Design the dart for a child's spring launcher, to ISO 8124-1. Distances are from the dart's tail end when it is loaded.

- A plunger pushes it: a cup 5.9 across, whose floor is at 10.2 and whose mouth is at 18. The floor has a 4.3 hole.
- A gate, from 4.6 to 6.6, holds it. The gate's edge lies 1.1 below the axis when latched and can sink 2.2; the dart must push it down as it enters.
- The barrel is 6 across and ends at 41.3. Whatever is thicker must stay in front of that.
- The cocked spring pulls on the catch with 4.6 N, and gives 0.041 J.
- The dart should weigh under 1 g, to fly 1 m from a height of 0.2 m.
- It must not fit into the small-parts cylinder, 31.7 across and 57.1 deep at most.
- It gets stepped on and bent. One goes with each toy: 100,000 a year.

The small-parts cylinder sets the length. At 63 mm the dart is longer than the cylinder is deep, and a head 9.6 across keeps it from lying aslant inside. The margin is small, so it must be tried in the gauge.

The tail is a cone that grows to 4 mm and pushes the gate down. Behind it a neck of 2.1 lets the gate rise, with 0.9 of knob to hold. The neck carries 4.6 N on 3.5 mm², only 1.3 MPa.

The shank has four ribs, 5.3 across and 1.6 thick, on a thin core. The ribs' ends sit on the cup's floor at 10.2. Ribs guide the dart like a full rod of that size with about two thirds of the material, so it weighs about 0.94 g. A collar of 5.6 and the finned head stay in front of the barrel.

Polypropylene bends underfoot and does not splinter. Moulded with the parting along the axis, in the plane of two opposite ribs, it has no undercuts. The other two ribs and their fins stand upright in the mould, up to 4.8 high from the parting, and would drag if their faces were parallel. So each of these faces has 1° of draft, which thins the ribs from 1.6 at the parting to 1.5 at their outer edge, and the fins to 1.4. The edges of the lying pair and the ribs' ends are only about 1 high, and draw without it.

CAD program (CadQuery, mm):

```python
"""Dart. Drawn along y from its tail to its tip: knob, neck, a shank of four ribs, collar and finned head."""

import cadquery as cq

DART_LENGTH, DART_D, DART_RIB, DART_HEAD, DART_HEAD_LONG = 63, 5.6, 1.6, 9.6, 18  # too long to lie within the small-parts cylinder of ISO 8124-1
TAIL_D, TAIL_NECK, TAIL_KNOB, DART_SHOULDER = 4, 2.1, 4.6, 10.2  # the gate catches the knob 0.9 deep; the plunger pushes on the ends of the ribs
DART_SLOPE = 0.0175  # 1 degree of draft, on each face of the ribs and fins that stand upright in the mould, which opens along z

r, head = DART_D / 2, DART_LENGTH - DART_HEAD_LONG
high = DART_HEAD / 2 + 1
thick, thin = DART_RIB / 2, DART_RIB / 2 - high * DART_SLOPE
wedge = (
    cq.Workplane("XZ")
    .polyline([(thick, 0), (thin, high), (-thin, high), (-thick, 0), (-thin, -high), (thin, -high)])
    .close()
    .extrude(-DART_LENGTH)
)  # thickest at the parting


def outline(plane):
    """The outlines of two opposite fins and ribs."""
    rib_long = head - 1 - DART_SHOULDER
    return (
        cq.Workplane(plane)
        .moveTo(0, (head + DART_LENGTH) / 2 - 0.2)
        .ellipse(DART_HEAD / 2, DART_HEAD_LONG / 2)
        .moveTo(0, DART_SHOULDER + rib_long / 2)
        .rect(DART_D - 0.3, rib_long)
    )


dart = (
    cq.Workplane("XY")
    .polyline([
        (0, 0), (0.6, 0.03), (TAIL_D / 2, 2.6), (TAIL_D / 2, TAIL_KNOB - 0.05), (TAIL_NECK / 2, TAIL_KNOB),
        (TAIL_NECK / 2, 7.6), (1.6, 9.4), (1.6, head - 2.4), (r, head - 1.6), (r, head - 0.6), (2, head + 1),
        (2, DART_LENGTH - 2), (1.8, DART_LENGTH - 0.9), (1.1, DART_LENGTH - 0.25), (0, DART_LENGTH),
    ])
    .close()
    .revolve(360, (0, 0, 0), (0, 1, 0))
)
flat = outline("XY").extrude(DART_RIB / 2, both=True)
upright = outline("ZY").extrude(DART_RIB, both=True).intersect(wedge)  # the wedge gives them their thickness and draft

result = dart.union(flat).union(upright)
```
